We need the trim ring that closes the gap between a small drone's camera lens and its nose, and takes a bump before the glass does.

Datum: the nose's flat face and the lens axis. The face is 15.5 mm wide, ends 6.8 mm below the axis and leans 1 degree, its lower end to the rear. Depths count from the face at 6.3 mm above the axis. Its hole is 10.3 mm across between 0.5 and 1.3 mm behind the face, and opens at 45 degrees toward the front. The lens barrel, 8 mm across, comes through the hole and ends 1.7 mm in front of the face. The camera can shift 0.1 mm to either side and 0.15 mm upward in its cradle. The barrel must not be touched.

The camera sees 110 degrees. Take the edge of that cone from the barrel's front lip, 6.8 mm across. Expect a 10 N knock from ahead, in dry use. The ring should not come off by hand. 50,000 a year.

The ring has to hold in the hole, clear the barrel and stay out of the picture. A stepped ring with a short sleeve does all three. I mould it in ABS, which glues well to the nose.

The sleeve is about 10.1 mm across and 1.3 mm long, which leaves some 0.1 mm a side for glue in the 10.3 mm hole. Its bore is 8.9 mm, 0.45 mm clear of the barrel all round when both are centred, with a chamfer at the rear where the barrel enters. The sleeve can sit 0.12 mm off centre in its hole and the camera 0.18 mm, 0.3 mm together, so a closer bore of 8.2 mm, 0.1 mm clear, would fall 0.2 mm short and could touch the barrel. The 8.9 mm bore clears it by 0.15 mm when both sit fully off centre, of which errors of 0.05 mm on the diameters of hole, sleeve, bore and barrel can take 0.1 mm. It leaves the sleeve a 0.5 mm wall, 0.2 mm at the chamfered end.

The flange is 12.6 mm across, so its 6.3 mm radius stays on the flat even below the axis, and it overlaps the hole's mouth by about 0.65 mm. The flange is square to the lens, so it meets the leaning face at the top and stands about 0.2 mm off it at the bottom. A gap-filling glue must bed it all round; a 10 N knock then puts roughly 0.4 MPa on that seat.

The front stands 2.5 mm off the face, 0.8 mm ahead of the barrel, so a flat object meets the ring first. There the 55 degree ray is at a radius of 3.4 + 0.8 × 1.43 = 4.5 mm. With ring and camera 0.3 mm off centre it reaches 4.84 mm. The mouth flares to 4.9 mm, so the view stays clear, though only just.

The part in CadQuery (millimetres):

```python
"""Lens bezel. The stepped ring round the lens, with a sleeve through the nose. z runs forward along the lens axis, from the flange's seat."""

import cadquery as cq

LEAD = 0.3  # lead-in chamfer at the rear of the bore
NOSE_HOLE = 10.3
BARREL_D = 8
BEZEL_D, BEZEL_H = 12.6, 2.5


def turned(*points):
    """A profile of (radius, z), revolved about z."""
    return cq.Workplane("XZ").polyline(points).close().revolve(360, (0, 0, 0), (0, 1, 0))


r, inside = BEZEL_D / 2, BARREL_D / 2 + 0.45  # clears the barrel with ring and camera both off centre
bezel = turned(
    (inside + 0.05, LEAD - 1.3),
    (inside + 0.05 + LEAD, -1.3),
    (NOSE_HOLE / 2 - 0.14, -1.3),
    (NOSE_HOLE / 2 - 0.1, 0),
    (r, 0),
    (r - 0.05, 1.1),
    (r - 0.5, 1.4),
    (r - 0.55, BEZEL_H - 0.4),
    (r - 0.95, BEZEL_H),
    (inside + 0.45, BEZEL_H),
    (inside + 0.15, BEZEL_H - 0.5),
    (inside, BEZEL_H - 0.7),
)

result = bezel
```
